Inside a soap pump's cylinder, one piece has to centre the return spring, stop the inlet ball and end the plunger's stroke, while soap flows through it. Take the cylinder's floor as zero: it is 13.4 mm across with a 0.4 mm corner radius, and has a 7.6 mm well in its middle that narrows by 0.6° a side. The 5 mm ball's top lies 8.3 mm below zero and must rise 1.8 mm. The spring is 10 mm outside and 8.2 mm inside, and its upper end moves from 28.2 to 18.2 mm. The stem's foot, a tube end 6.8 mm outside and 5 mm inside, must stop at 16.8 mm. It lands with up to 100 N in use and 250 N once, at assembly. We need 300,000 a year.

All three jobs lie on one axis, so a single PP moulding does them. Its 12 mm flange sits inside the floor's corner radius, and the spring holds it down, so it needs no fastening.

Above the flange, a post tapers from 7.7 to 7.4 mm inside the 8.2 mm spring and keeps it from buckling. The post ends at 16.8 mm as the stop. The stem touches it over about 13.5 mm², which gives 7.4 MPa at 100 N and 18.5 MPa at assembly. Two notches, 1.5 mm wide and 2 mm deep, let soap from round the spring reach the stem while it stands there.

Below, a 7.3 mm spigot fits loosely in the well and ends 6.5 mm down. A 1 mm bar across its bore stops the ball, and soap passes on both sides of the bar.

The model, in CadQuery:

```python
"""Spring guide. Origin: the underside of the flange."""

from math import radians, sin, tan
import cadquery as cq

WALL = 1.2
DRAFT = 0.6  # degrees, on moulded walls
PLAY = 0.3
LEAD_IN = 0.3
STROKE = 10  # sweeps 1.5 mL
SOCKET_H = 14
STEP_H = 12
RIB_T = 1
WELL_D = 7.6
SEAT_ANGLE = 35
LIFT = 1.8
INLET_BALL, INLET_THROAT, INLET_Z = 5, 3.4, 14.5
GUIDE_D, GUIDE_BORE, POST_D, BAR_H, NOTCH_W, NOTCH_H = 12, 5, 7.7, 2.5, 1.5, 2
PISTON_Z = 51
PISTON_H = 10
FOOT_H = 7
BARREL_Z = SOCKET_H + STEP_H
FLOOR_Z = BARREL_Z + WALL
STOP_Z = PISTON_Z + PISTON_H
POST_H = STOP_Z - FOOT_H - STROKE - FLOOR_Z  # the bottom stop, which also backs the stem while the head is pressed on


def drafted(d, length, draft=DRAFT):
    """The diameter that d reaches over a length of draft; a negative length narrows it."""
    return d + 2 * tan(radians(draft)) * length


def seat_z(throat, z, d):
    """The height at which a ball seat that starts at z is d across."""
    return z + (d - throat) / 2 / tan(radians(SEAT_ANGLE))


INLET_BALL_Z = seat_z(INLET_THROAT, INLET_Z, 0) + INLET_BALL / 2 / sin(radians(SEAT_ANGLE))
GUIDE_END = INLET_BALL_Z + INLET_BALL / 2 + LIFT - FLOOR_Z


def turned(*rows):
    """Sketches a half section through (diameter, height) rows and revolves it about z."""
    points = [(0, rows[0][1]), *[(d / 2, z) for d, z in rows], (0, rows[-1][1])]
    return cq.Workplane("XZ").polyline(points).close().revolve(360, (0, 0, 0), (0, 1, 0))


def taper(d, start, end, way=-1):
    """Rows of a drafted round that is d across at its start, and narrows (or, with way 1, widens) to its end."""
    return (d, start), (drafted(d, way * abs(end - start)), end)


guide = (
    turned((GUIDE_D, 0), (GUIDE_D, WALL), *taper(POST_D, WALL, POST_H))  # flange and post
    .union(turned(*taper(WELL_D - PLAY, 0, GUIDE_END)))  # spigot, loose in the well: the spring holds the guide down
    .faces("<Z or >Z")
    .edges()
    .chamfer(LEAD_IN)
    .cut(turned(*taper(GUIDE_BORE, POST_H, GUIDE_END)))
)

# notches pass the soap while the stem stands on the post
notches = cq.Workplane("XY", origin=(0, 0, POST_H)).rect(GUIDE_D, NOTCH_W).extrude(-NOTCH_H, taper=DRAFT)

# cross bar that stops the inlet ball
bar = cq.Workplane("XY", origin=(0, 0, GUIDE_END)).rect(GUIDE_BORE, RIB_T).extrude(BAR_H, taper=DRAFT)

result = guide.cut(notches).union(bar)
```
